We need the seat for the lower end of the actuator that opens a robot's lid. Positions are (forward, up) from the axis of the actuator's lower pin.

- It goes on the flat inner side of an upright aluminium plate, 9.53 mm thick, which has two 5.5 mm holes at (-6, -23) and (-6, -11). M5 x 20 screws come through them.
- The actuator's eye is 13.7 mm wide and turns on a shoulder screw, 8 x 14 mm, with an M6 thread 11 mm long. The eye's near face must lie 13.7 mm from the plate, flush with the inner face of the lid's arm above.
- A bulkhead stands 15 mm ahead of the pin.
- The actuator's tube is 28 mm across, centred on the eye, and begins 14 mm from the pin. It leans 17° to the rear with the lid shut or fully open, and up to 20° in between.
- Pull on the pin: up to 1.3 kN, upward and 17° to the rear, when someone pushes the open lid.
- 12 a year.

This is a spacer with three threads, so a slice of 25.4 x 38.1 mm flat bar in 6061 is enough. Sawn 13.7 mm thick, it sets the eye flush with the arm's inner face, and the actuator pushes straight.

The M6 thread for the pin goes right through, so its 11 mm of thread engages fully. The two M5 threads also go through, and the screws reach 10.5 mm into them.

The pull acts at the middle of the eye, 20.5 mm from the plate: 1.3 kN x 20.5 mm = 27 N m, which presses the block's top edge on the plate and pulls its lower end away. That suits screws placed low. They sit 33 and 21 mm below the top edge, and the lower one takes about 0.6 kN, easy for an M5.

The block ends 12.7 mm ahead of the pin, 2.3 mm short of the bulkhead, so it can be fitted after the plate is up.

The tube is wider than the eye, so its end swings over the block. At 20° a square top rear edge would reach 12.7 x sin 20° + 10.05 x cos 20° = 13.8 mm toward a tube that begins at 14 mm. That would leave 0.2 mm, which the tolerances of bar and drilling can use up. So that edge has a 3 mm chamfer: it reaches 9.7 x sin 20° + 10.05 x cos 20° = 12.8 mm, which leaves 1.2 mm.

CAD program (CadQuery, mm):

```python
"""Foot block: x forward, y up, z from the eye's face (0) to the plate (13.7). The axis of the actuator's lower pin is at (285, 470)."""

import cadquery as cq

ARM_T = 12.7
HINGE_BUSH_FLANGE = 1
HINGE_PIN_M = 6
ACTUATOR_Z = 470
ACTUATOR_Y = 285
FOOT_BLOCK, FOOT_BLOCK_Z, FOOT_SCREWS = (25.4, 38.1, ARM_T + HINGE_BUSH_FLANGE), 461, [(279, 447), (279, 459)]
FOOT_CHAMFER = 3  # room for the end of the actuator's tube

FOOT_PIN = (ACTUATOR_Y, ACTUATOR_Z)

result = (
    cq.Workplane("XY", origin=(ACTUATOR_Y, FOOT_BLOCK_Z, 0))
    .box(*FOOT_BLOCK, centered=(True, True, False))
    .edges("|Z and <X and >Y")
    .chamfer(FOOT_CHAMFER)  # top rear edge
    .faces(">Z")
    .workplane(origin=(0, 0, 0))
    .pushPoints([FOOT_PIN])
    .hole(HINGE_PIN_M)
    .pushPoints(FOOT_SCREWS)
    .hole(5)
)
```
